A levelling link ties a robot's turret to a lever at its elbow, so that the wrist stays level. Its two eyes are 1,280 mm apart; take the line through them and the bearings' mid-plane as datum.

Each eye holds a sealed roller bearing 40 × 80 × 45 on a pin that enters from the same side. On that side the lever's face stands 30.5 mm from the mid-plane. On the other, a lock nut 58 mm across and 9 mm high holds the bearing, and an 80 × 10 mm cap must cover it.

When the robot's lower arm overruns into its stop, its body reaches 7 mm across the line, some 470 mm from the turret's eye, and a horn on it reaches 8 mm across, some 260 mm from that eye. The link carries 3.5 kN at rest and up to 27 kN, push or pull, in such a stop. Dusty air. One per robot, 1,000 robots a year.

A straight bar would be struck by the arm's body, so the shank runs 40 mm beside the line of the eyes. Its near edge is then 17 mm from the line, 10 mm clear of the body and 9 mm clear of the horn. But a pull of 27 kN straightens the shank, by some 4 mm at the body and 3 mm at the horn, which leaves some 6 mm. With the shank at 35 mm only 1 mm would be left, less than sand castings vary, and the arm could strike the link.

The offset costs bending. The shank is an I-section 46 mm deep and 34 mm wide with a 14 mm web. At 27 kN it sees 27,000 × 40 / 10,700 = 101 MPa of bending and 26 MPa direct, together 127 MPa. A push bows the shank 6 mm further out and makes that some 142 MPa, against a yield of about 250 for ductile iron. It would buckle at some 70 kN.

Sand casting gives the I-section and the thick eyes in one piece, and only the eyes are bored. Each eye stands 26.5 mm out on the pin's side, 4 mm clear of the lever. It stands 46.5 mm out on the other, which houses nut and cap. A shoulder of 72 mm opening stops the bearing, and a circlip groove keeps it in. Both eyes open to the same side.

CAD program (CadQuery, mm):

```python
"""Rear link."""

import math
import cadquery as cq

LOWER_ARM_L = 1280
DRAFT = 1.5  # degrees, on all castings
LEAD = 1  # lead-in of bores and shaft ends
TIGHT = 0.02


def belt(*wheels):
    """The outline that a belt takes anticlockwise round circles (x, y, r); a negative r is a hollow."""
    normals = []
    for (x0, y0, r0), (x1, y1, r1) in zip(wheels, wheels[1:] + wheels[:1]):
        normals.append(math.atan2(y1 - y0, x1 - x0) - math.acos((r0 - r1) / math.hypot(x1 - x0, y1 - y0)))
    on = lambda wheel, a: cq.Vector(wheel[0] + wheel[2] * math.cos(a), wheel[1] + wheel[2] * math.sin(a))
    edges = []
    for k, wheel in enumerate(wheels):
        a, b = normals[k - 1], normals[k]
        wrap = (b - a) % math.tau if wheel[2] > 0 else -((a - b) % math.tau)
        edges += [
            cq.Edge.makeThreePointArc(on(wheel, a), on(wheel, a + wrap / 2), on(wheel, b)),
            cq.Edge.makeLine(on(wheel, b), on(wheels[(k + 1) % len(wheels)], b)),
        ]
    return cq.Sketch().face(cq.Wire.assembleEdges(edges))


def pad(outline, foot, top, edge=0, draft=DRAFT):
    """A drafted rise (or pocket) from the level foot to the level top, whose far edge is rounded."""
    rise = cq.Workplane("XY").placeSketch(outline).extrude(abs(top - foot), taper=draft)
    if edge:
        rise = rise.faces(">Z").edges().fillet(edge)
    if top < foot:
        rise = rise.mirror("XY")
    return rise.translate((0, 0, foot))


def slab(outline, z0, z1, parting, edge=0):
    """A cast plate or boss, drafted both ways from its parting."""
    return pad(outline, parting, z0, edge).union(pad(outline, parting, z1, edge))


EYE_BEARING = (40, 80, 45)  # sealed double-row taper roller unit
CIRCLIP_GROOVE, CIRCLIP_SLOT = 83.5, 2.65
BAR_DEPTH, BAR_WIDTH = 46, 34
BAR_SHIFT = -40  # away from the lower arm, which comes close while it runs into its stop and a pull straightens the shank
EYE_D_HALF, EYE_MOUTH = 52, 46.5
EYE_BACK, EYE_SHOULDER = 26.5, 72


def bar_skin():
    blend, r, half = 220, EYE_D_HALF - 3, BAR_DEPTH / 2
    flanks = []
    for way in (-1, 1):
        edge = half + way * BAR_SHIFT
        hollow = math.copysign(blend, r - edge)
        neck = math.sqrt((hollow + r) ** 2 - (hollow + edge) ** 2) + 2
        flanks.append([(x, way * (edge + hollow), -hollow) for x in (neck, LOWER_ARM_L - neck)])
    neck = max(flank[0][0] for flank in flanks)

    shank = belt((0, 0, r), *flanks[0], (LOWER_ARM_L, 0, r), *flanks[1][::-1])
    skin = slab(shank, -BAR_WIDTH / 2, BAR_WIDTH / 2, 0, 4)
    groove = belt((neck, BAR_SHIFT, half - 10), (LOWER_ARM_L - neck, BAR_SHIFT, half - 10))
    for way in (1, -1):
        skin = skin.cut(pad(groove, way * (BAR_WIDTH / 2 + 1), way * 7, 4, 10))

    eye = slab(cq.Sketch().circle(EYE_D_HALF), -EYE_BACK, EYE_MOUTH, 0, 4)
    low, high = min(-EYE_D_HALF, BAR_SHIFT - half) - 0.5, EYE_D_HALF + 0.5
    flat = cq.Sketch().rect(24, high - low).vertices().fillet(2).reset()
    flats = slab(flat, -20, 20, 0).translate((0, (low + high) / 2, 0))  # flats for the vises
    for x in (0, LOWER_ARM_L):
        skin = skin.union(eye.translate((x, 0, 0)))
    for x in (0, LOWER_ARM_L):
        skin = skin.union(flats.translate((x, 0, 0)))
    return skin


def eye_bore():
    """The shoulder, bearing seat, circlip groove and lead-in of an eye, as one turned cutter."""
    shoulder, seat, groove = EYE_SHOULDER / 2, (EYE_BEARING[1] - TIGHT) / 2, CIRCLIP_GROOVE / 2
    half = EYE_BEARING[2] / 2
    return (
        cq.Workplane("XZ")
        .polyline(
            [
                (0, -EYE_BACK - 10),
                (shoulder, -EYE_BACK - 10),
                (shoulder, -half),
                (seat, -half),
                (seat, half),
                (groove, half),
                (groove, half + CIRCLIP_SLOT),
                (seat, half + CIRCLIP_SLOT),
                (seat, EYE_MOUTH - LEAD),
                (seat + LEAD + 0.5, EYE_MOUTH + 0.5),
                (0, EYE_MOUTH + 0.5),
            ]
        )
        .close()
        .revolve(360, (0, 0, 0), (0, 1, 0))
    )


link = bar_skin()
bore = eye_bore()
for x in (0, LOWER_ARM_L):
    link = link.cut(bore.translate((x, 0, 0)))

result = link
```
